A drummer tightens two M8 bolts on a stool by hand, one for the height and one for the seat, with up to 3 N m, which pulls each bolt with about 1.9 kN. The nut turns on a 16 mm steel washer, beyond which the bolts reach 14 to 17 mm, and their ends should not catch hands or bags. It is handled at every set-up by sweaty fingers and is in plain view; 40,000 are needed a year.

Fingers need a good lever and smooth faces. The wings span 36 mm, so 3 N m takes a pair of forces of 3,000/36 = 83 N at the tips.

Zinc die casting gives the curved wings in one shot, and chrome protects them from sweat. The wings are 4.8 mm thick, with 1° of draft either way from a parting at the height of their tips, 15 mm up. Blends of 6 mm join them to the 13 mm hub.

A 12 mm neck, 8.5 mm long, lifts the wings off the washer and leaves room for fingertips. The nut is 21 mm tall, so the longest bolt end stops about 4 mm inside it. The M8 hole is cored and tapped right through; about 14 mm of thread or more is engaged, which suits soft zinc.

CAD program (CadQuery, mm):

```python
"""Wing nut."""

import math
import cadquery as cq

DRAFT = 1
SLOPE = math.tan(math.radians(DRAFT))
WING_SPAN, WING_H, WING_T, WING_TIP_Z, WING_HUB_D, WING_BLEND, NECK_D, NECK_L = 36, 21, 4.8, 15, 13, 6, 12, 8.5
WING_M = 8


def wing_casting():
    """A neck on z = 0 and two wings along x, parted at their tips."""
    wing = (
        cq.Workplane("XZ")
        .moveTo(0, WING_H)
        .lineTo(0, 0)
        .lineTo(NECK_D / 2, 0)
        .lineTo(NECK_D / 2 + SLOPE * NECK_L, NECK_L)
        .radiusArc((WING_SPAN / 2, WING_TIP_Z), 20)
        .lineTo(WING_SPAN / 2 - 0.4, WING_H - 1.5)
        .radiusArc((NECK_D / 2, WING_H), -60)
        .close()
        .revolve(360, (0, 0), (0, 1))
    )
    plan = (
        cq.Sketch()
        .rect(WING_SPAN + 2, WING_T)
        .circle(WING_HUB_D / 2)
        .clean()
        .vertices(cq.selectors.BoxSelector((-WING_HUB_D, -WING_HUB_D, -1), (WING_HUB_D, WING_HUB_D, 1)))
        .fillet(WING_BLEND)
        .reset()
    )
    outline = (
        cq.Workplane("XY", origin=(0, 0, WING_TIP_Z))
        .placeSketch(plan)
        .extrude(WING_TIP_Z, taper=DRAFT)
        .mirror("XY", (0, 0, WING_TIP_Z), union=True)
    )
    return wing.intersect(outline)


bore = cq.Workplane("XY").circle(WING_M / 2).extrude(WING_H)
nut = wing_casting().cut(bore)

result = nut
```
